Three small solenoid valves ride on the placing head: the left one works an air cylinder, the other two switch the vacuum of a nozzle each. Only one air tube and one vacuum tube reach the head. The manifold joins valves and tubes.

Datum: the middle of the centre valve's top face.

- Valves: at x 0 and ±22 mm, hanging under the manifold, each 10 x 19 mm. Each has a 1.5 mm supply port 2.5 mm behind its middle and a 1.5 mm delivery port 2.5 mm ahead, and takes M2 screws 7 mm ahead and behind, which pass through 12 mm of its body.
- Supply: M5 fittings from behind, 10 mm up; air at x -22 mm, vacuum at x 0.
- Delivery: an M3 fitting in front of each valve, 10 mm up.
- Shelf that carries it all: 2 mm thick, underside 15 mm up, with 3.4 mm holes at x ±11 mm, 3 mm ahead.
- Room: 60 mm of width; spring posts end 10 mm behind the datum.

Air comes at 0.4 MPa, vacuum at -85 kPa. The head accelerates hard, so keep it light. We need 300 a year.

All passages are straight drillings in one block of 6061, 54 x 19 x 15 mm. That suits 300 a year, and at about 40 g it weighs a third of what brass would.

Above each valve two 1.5 mm holes, as wide as the valve's own ports, rise 10 mm. All but one meet the fittings' holes, which come in 8 mm from the back and the front. Between the ends of these two holes 3 mm of metal stays.

The right valve has no supply fitting. A 2.5 mm hole from the right end crosses its supply port and runs on into the vacuum inlet at the middle, so one tube feeds both nozzles. It stops there, well short of the compressed air on the left. As 2.5 mm is also the tapping size for M3, a short set screw closes its mouth.

The screw threads are blind and keep clear of the passages: the shelf's lie between the valves, and the valves' end 2.3 mm below the supply holes.

The model, in OpenSCAD:

```openscad
// Valve manifold. The middle of the centre valve's top face, the brief's datum,
// lies at [0, MANIFOLD_Y, MANIFOLD_H]; y runs to the back and z up.

$fn = 96;
eps = 0.01;

SIDES = [-1, 1];
PITCH_M2 = 0.4;
PITCH_M3 = 0.5;
HEAD_PLATE_H1 = 196;
MANIFOLD_Y = -35;
MANIFOLD_H = 181;
PORT_H = 191;
VALVE_X = [-22, 0, 22];
VALVE_SHELF_T = 2;
MANIFOLD_X = 27;
MANIFOLD_HALF = 9.5;
PORT_DEPTH = 8;
INLET_THREAD = 5;
OUTLET_THREAD = 3;
VALVE_PORT_D = 1.5;
VALVE_PORT_Y = 2.5;

// Hole along +z, from just below its seat
module drill(d, depth) {
    translate([0, 0, -eps])
        cylinder(d = d, h = depth + eps);
}

// Blind tapped hole for a screw
module tap(d, length, pitch) {
    drill(d, length + 3 * pitch);
}

// Ports on one side: the valves' holes from below, and the threads that meet them
module ports(s, port, places) {
    for (x = VALVE_X)
        translate([x, MANIFOLD_Y + s * VALVE_PORT_Y, MANIFOLD_H])
            drill(VALVE_PORT_D, PORT_H - MANIFOLD_H);
    for (x = places)
        translate([x, MANIFOLD_Y + s * MANIFOLD_HALF, PORT_H])
            rotate([s * 90, 0, 0])
                drill(port, PORT_DEPTH);
}

module valve_manifold() {
    difference() {
        translate([-MANIFOLD_X, MANIFOLD_Y - MANIFOLD_HALF, MANIFOLD_H])
            cube([2 * MANIFOLD_X, 2 * MANIFOLD_HALF, HEAD_PLATE_H1 - MANIFOLD_H]);

        ports(1, INLET_THREAD, [VALVE_X[0], VALVE_X[1]]);
        ports(-1, OUTLET_THREAD, VALVE_X);

        // Inlet gallery, with the thread of its plug
        translate([MANIFOLD_X, MANIFOLD_Y + 3.5, PORT_H])
            rotate([0, -90, 0]) {
                drill(2.5, MANIFOLD_X);
                drill(3, 4);
            }

        // Valve shelf screws
        for (s = SIDES)
            translate([s * 11, MANIFOLD_Y - 3, HEAD_PLATE_H1 + VALVE_SHELF_T])
                rotate([180, 0, 0])
                    tap(3, 8, PITCH_M3);

        // Valve screws
        for (x = VALVE_X, s = SIDES)
            translate([x, MANIFOLD_Y + s * 7, MANIFOLD_H - 12])
                tap(2, 16, PITCH_M2);
    }
}

valve_manifold();
```
